Two of these lock a centrifuge rotor onto its drive head, half a turn apart; we need 6,000 a year. Datum: spindle axis, z up from the seat.

Yours turns on a 3.98 mm pin at (6.5, 5.5), in a window from z 12 to 18.5 and y ±10.5. The hub round it has a 15 mm radius bore and a groove out to 18.5 mm; the groove's floor starts at z 12.35 and rises outward at 14°. Locked, you must reach over that floor and draw the hub down. It must still lock when dirt holds the hub 0.5 mm high. A 3 mm spring at x 0 pushes toward −y from y 5.2. To release, a pointed 7 mm plunger comes down the axis, and you must fold inside the bore. Spin at 4,400 rpm must tighten the grip. Someone may tug the rotor upward with 100 N, shared by both.

The shape is a flat lever with one sloping face, which powder pressing gives directly: outline and bore in the die, slope on a punch, no undercut. Sintered steel is then hardened for the sliding faces, ground and nickel plated.

It is 6.4 mm thick in the 6.5 mm window, with a 4.1 mm bore. The nose reaches a radius of 17.7 mm, 2.7 mm over the groove's floor. Most of the mass lies on the nose's side of the pin, so spin swings it outward.

The tail lies 1.45 mm from the axis. The plunger pushes it to 3.5 mm, which turns the lever by about 22° and brings the nose in to 14.6 mm, clear of the bore.

The 14° ramp is cut to fit a hub that sits 0.5 mm high, when the lever stays folded by 14° and still overlaps by about 0.8 mm. On a clean seat only the nose bears. A heel stops the lever when no rotor is fitted.

The part in FreeCAD (millimetres):

```python
"""Pawl. Its spring, and the spin, wedge its ramp between the window's roof and the hub's ledge, which draws the hub onto its cone.
The origin is on the pin's axis, at the pawl's underside, 12.1 mm above the seat."""

from math import radians, tan
import FreeCAD as App
import Part
from FreeCAD import Vector

HEAD_R = 15
SKIRT_R = 21
WINDOW_Z = (12, 18.5)
WINDOW_HALF = 10.5
PIVOT = (6.5, 5.5)
PAWL_T = 6.4
PAWL_BORE = 4.1
TAKE_UP = 5
PAWL_Z = WINDOW_Z[1] - PAWL_T
PAWL_SPRING = (5.2, 11.5)
GROOVE_Z = (12.35, 19)
WEDGE = 14
DIRT, DIRT_SWING = 0.5, 14  # dirt on the cone may hold the rotor so high; the pawls then lock, folded by that angle


def ledge_z(r):
    """The height of the hub's ledge, and of the ramp under a pawl, at that radius."""
    return GROOVE_Z[0] + (r - HEAD_R) * tan(radians(WEDGE))


def pawl_outline():
    """About its pin: the tail lies at the plunger and the nose stands out over the hub's ledge; the heel stops it only when the rotor is off."""
    nose, tail, back = (9.7, -12.7), 1.45 - PIVOT[1], PAWL_SPRING[0] - PIVOT[1]
    take_up = App.Rotation(Vector(0, 0, 1), -TAKE_UP)
    heel = [take_up.multVec(Vector(x, WINDOW_HALF - PIVOT[1], 0)) for x in (1.6, 2.9)]
    corners = [nose, (4.7, -14.3), (1, tail), (-8.5, tail), (-8.5, back), (-4.3, back), (-3.3, 3.6)]
    points = [Vector(x, y, 0) for x, y in corners] + heel + [Vector(4.9, 3.9, 0)]
    arc = Part.Arc(points[-1], Vector(9.5, -2.4, 0), points[0]).toShape()
    return Part.Face(Part.Wire(Part.makePolygon(points).Edges + [arc]))


def pawl_ramp():
    """It fits the ledge of a hub that dirt holds high; on a lower one only the nose bears, and the flank by the pin stays clear."""
    inner, outer = HEAD_R - 4, SKIRT_R + 4
    base = Vector(0, 0, ledge_z(inner))
    height = ledge_z(outer) - ledge_z(inner)
    ramp = Part.makeCylinder(outer, height, base).cut(Part.makeCone(inner, outer, height, base))
    ramp = ramp.translated(Vector(-PIVOT[0], -PIVOT[1], DIRT - PAWL_Z))
    return ramp.rotated(Vector(0, 0, 0), Vector(0, 0, 1), DIRT_SWING)


pawl = pawl_outline().extrude(Vector(0, 0, PAWL_T))
upright = [e for e in pawl.Edges if abs(e.CenterOfMass.z - PAWL_T / 2) < 0.01]
pawl = pawl.makeFillet(0.6, [e for e in upright if e.CenterOfMass.x < 1.5 or e.CenterOfMass.y < -12])
pawl = pawl.cut(pawl_ramp())
pawl = pawl.cut(Part.makeCylinder(PAWL_BORE / 2, 2 * PAWL_T, Vector(0, 0, -PAWL_T / 2)))

result = pawl
Part.show(result)
```
